The control electronics of a driverless truck sit in a steel box on its mast, 1.7 m above the floor. This job is the box's front cover, which service staff take off to reach the computer and terminals.

The box's front is 710 wide and 292 high, with the two upper corners rounded to 95. Measured from its centre line and lower edge, there are M5 threads in tabs at x = ±237, height 276, and x = ±272, height 16.

Some 50 W of heat has to leave. A small fan in the box's side moves air through a 64 mm hole, and the cover should add openings much larger than that hole. The halls are dry, but fingers must stay out: no gap may pass a 12.5 mm probe. One person on a step removes it with one hand free. 150 a year.

Someone on a step holds this cover with one hand, so weight matters more than strength. A flat sheet of S235, 1.9 thick, comes to about 2.7 kg. It is laser-cut to the box's own outline and powder-coated, with no bends to match to the box.

The cutting pass also makes the air openings: two columns of eight slots, each 214 x 7. Together they open about 23,800 mm², seven times the fan's hole, so the cover hardly throttles the air. A slot of 7 keeps out a 12.5 probe with room to spare.

The slots are 27.4 apart, which leaves 20 mm of metal between them. The middle stays solid for 72 between the columns, and this keeps the thin sheet from flapping.

Two plain 5.5 mm holes below and two keyholes above match the M5 tabs. The air slots start about 45 above the lower edge and end about 48 below the top, which leaves 14 mm of metal under the keyholes.

The keyholes leave a hand free: with four plain holes, one hand would have to hold the cover's 2.7 kg while the other draws the last screw. Each keyhole has a 5.5 slot running down from the screw into an 11 mm opening centred 12 below it. That passes the 9.5 head of an M5 button screw and still stops the probe. Once the two lower screws are out and the two upper ones loosened, the cover hangs on these until one hand lifts it 12 and takes it off.

CAD program (FreeCAD, mm):

```python
"""Box lid. Z is the height above the floor, so the box's lower edge lies at z = 1720; the outside looks toward -y."""

import math
import FreeCAD as App
import Part
from FreeCAD import Vector

T2 = 1.9
CLEAR = {3: 3.4, 4: 4.5, 5: 5.5, 6: 6.6, 8: 9, 10: 11, 12: 13.5, 16: 17.5, 20: 22}  # clearance holes
SIDES = (-1, 1)
BOX_HALF = 355
BOX_Z = (1720, 2012)
BOX_R = 95
LID_SCREWS = [(s * 237, 1996) for s in SIDES] + [(s * 272, 1736) for s in SIDES]
KEYHOLE_D, KEYHOLE_DROP = 11, 12  # opening for an upper screw's head, and how far it lies below the screw
LOUVRE_X, LOUVRE_Z, LOUVRE_PITCH, LOUVRES, LOUVRE_SIZE = 143, 1769, 27.4, 8, (214, 7)


def line(a, b):
    return Part.LineSegment(Vector(a[0], 0, a[1]), Vector(b[0], 0, b[1])).toShape()


def arc(a, b, c):
    return Part.Arc(*[Vector(x, 0, z) for x, z in (a, b, c)]).toShape()


def plate(edges, t):
    """The outline in the XZ plane, extruded toward -y."""
    return Part.Face(Part.Wire(edges)).extrude(Vector(0, -t, 0))


def cutter(edges):
    """A plate that reaches 1 mm past both sides of the lid."""
    return plate(edges, T2 + 2).translated(Vector(0, 1, 0))


def hole(x, z, d):
    return Part.makeCylinder(d / 2, T2 + 2, Vector(x, 1, z), Vector(0, -1, 0))


def slot(x, z, size):
    r = size[1] / 2
    h = size[0] / 2 - r
    return cutter([
        line((x - h, z - r), (x + h, z - r)),
        arc((x + h, z - r), (x + h + r, z), (x + h, z + r)),
        line((x + h, z + r), (x - h, z + r)),
        arc((x - h, z + r), (x - h - r, z), (x - h, z - r)),
    ])


def keyhole(x, z):
    r, head_r = CLEAR[5] / 2, KEYHOLE_D / 2
    low = z - KEYHOLE_DROP
    neck = low + math.sqrt(head_r**2 - r**2)  # where the slot runs into the opening
    return cutter([
        line((x + r, neck), (x + r, z)),
        arc((x + r, z), (x, z + r), (x - r, z)),
        line((x - r, z), (x - r, neck)),
        arc((x - r, neck), (x, low - head_r), (x + r, neck)),
    ])


def make_box_lid():
    bottom, top = BOX_Z
    u, v = BOX_HALF - BOX_R, top - BOX_R  # centre of the corner radius
    m = BOX_R * math.sqrt(0.5)
    lid = plate([
        line((-BOX_HALF, bottom), (BOX_HALF, bottom)),
        line((BOX_HALF, bottom), (BOX_HALF, v)),
        arc((BOX_HALF, v), (u + m, v + m), (u, top)),
        line((u, top), (-u, top)),
        arc((-u, top), (-u - m, v + m), (-BOX_HALF, v)),
        line((-BOX_HALF, v), (-BOX_HALF, bottom)),
    ], T2)
    cuts = [slot(s * LOUVRE_X, LOUVRE_Z + k * LOUVRE_PITCH, LOUVRE_SIZE) for s in SIDES for k in range(LOUVRES)]
    cuts += [hole(x, z, CLEAR[5]) for x, z in LID_SCREWS[2:]]
    # Keyholes, by which the lid hangs on its loosened upper screws
    cuts += [keyhole(x, z) for x, z in LID_SCREWS[:2]]
    return lid.cut(cuts)


result = make_box_lid()
Part.show(result)
```
